Camera pods on a tunnel robot are tubes closed at both ends, and each end needs a seal against dripping water. Datum: the tube's axis.

- The tube is 92 mm across, with two flats at ±41. Its wall is 2.5 mm, but one flat is 7 mm thick.
- Each end piece has the same outline, and a spigot that enters the tube: 43.3 mm radius, with flats at ±33.8.
- Tie rods draw the end pieces on and stop with a gap of 1.6 mm between them and the tube.
- The rods run inside the spigot's outline.
- The seal shows at the joint, and must not bulge out past the paint.
- Pods are opened for service and shut again with the same seal.
- 160 a year.

The gap is fixed at 1.6 mm, so a 2 mm sheet is squeezed by a fifth. I choose solid silicone, which recovers well when the pod is opened and shut again.

The ring's outside lies 0.5 mm inside the tube's outline to give it room to spread under pressure. Its inside follows the spigot's rounds with 0.2 mm of play, so the spigot centres it during assembly. On the flats its inside stands clear of the spigot, at ±38.5. That makes the ring 2 mm wide all round.

Solid silicone keeps its volume, so the squeeze from 2 to 1.6 mm widens the ring by a quarter: 0.5 mm, with at least 0.7 mm free between the spigot and the tube's outline. A ring that followed the spigot on the flats too, and lay only 0.3 mm inside the outline, would be 6.7 mm wide there. On the thick flat it would spread by 1.7 mm with only 0.5 mm free, and come out past the paint by up to 1.2 mm.

The spigot's rounds don't keep the ring from turning, though: by themselves they would let it turn by 11° and stick out at the flats. So each flat also has two tabs, 2 mm wide and 17 mm either side of its middle, that reach in to ±34. They bear on the spigot's flats, hold the ring square and keep its straight sides from sagging inward. Squeezed, they spread sideways, where there is room.

The tube's flats differ in thickness, but the ring is the same on both. It can go in either way round and at either end, so one cut shape covers every joint. The rods pass inside it, and no hole breaks the seal.

CAD program (build123d, mm):

```python
"""Pod gasket."""

from build123d import *

POD_W = 82
POD_D = 92
POD_WALL = 2.5
POD_PAD = 7
GASKET_T = 2
GASKET_INSET = 0.5  # from the tube's outline: room to spread when squeezed
TAB_W = 2
TAB_Y = 17  # from the middle of each flat


def pad(sketch, plane, amount, mode=Mode.ADD):
    """Extrudes a sketch from a plane, or from that height."""
    plane = plane if isinstance(plane, Plane) else Plane.XY.offset(plane)
    extrude(plane * sketch, amount, dir=plane.z_dir, mode=mode)


def pod_section(inset=0, left=None, right=None):
    """A circle with two flats."""
    left, right = [POD_W / 2 - (inset if flat is None else flat) for flat in (left, right)]
    with BuildSketch(mode=Mode.PRIVATE) as section:
        Circle(POD_D / 2 - inset)
        with Locations(((right - left) / 2, 0)):
            Rectangle(left + right, POD_D, mode=Mode.INTERSECT)
    return section.sketch


def gasket_opening():
    """Leaves two tabs on each flat, which bear on the spigot and keep the ring from turning."""
    with BuildSketch(mode=Mode.PRIVATE) as opening:
        add(pod_section(POD_WALL))
        with Locations(*[(i * POD_W / 2, j * TAB_Y) for i in (-1, 1) for j in (-1, 1)]):
            Rectangle(2 * POD_PAD, TAB_W, mode=Mode.SUBTRACT)
    return opening.sketch


with BuildPart() as gasket:
    pad(pod_section(GASKET_INSET), -GASKET_T / 2, GASKET_T)
    pad(gasket_opening(), -GASKET_T / 2, GASKET_T, Mode.SUBTRACT)

result = gasket.part
```
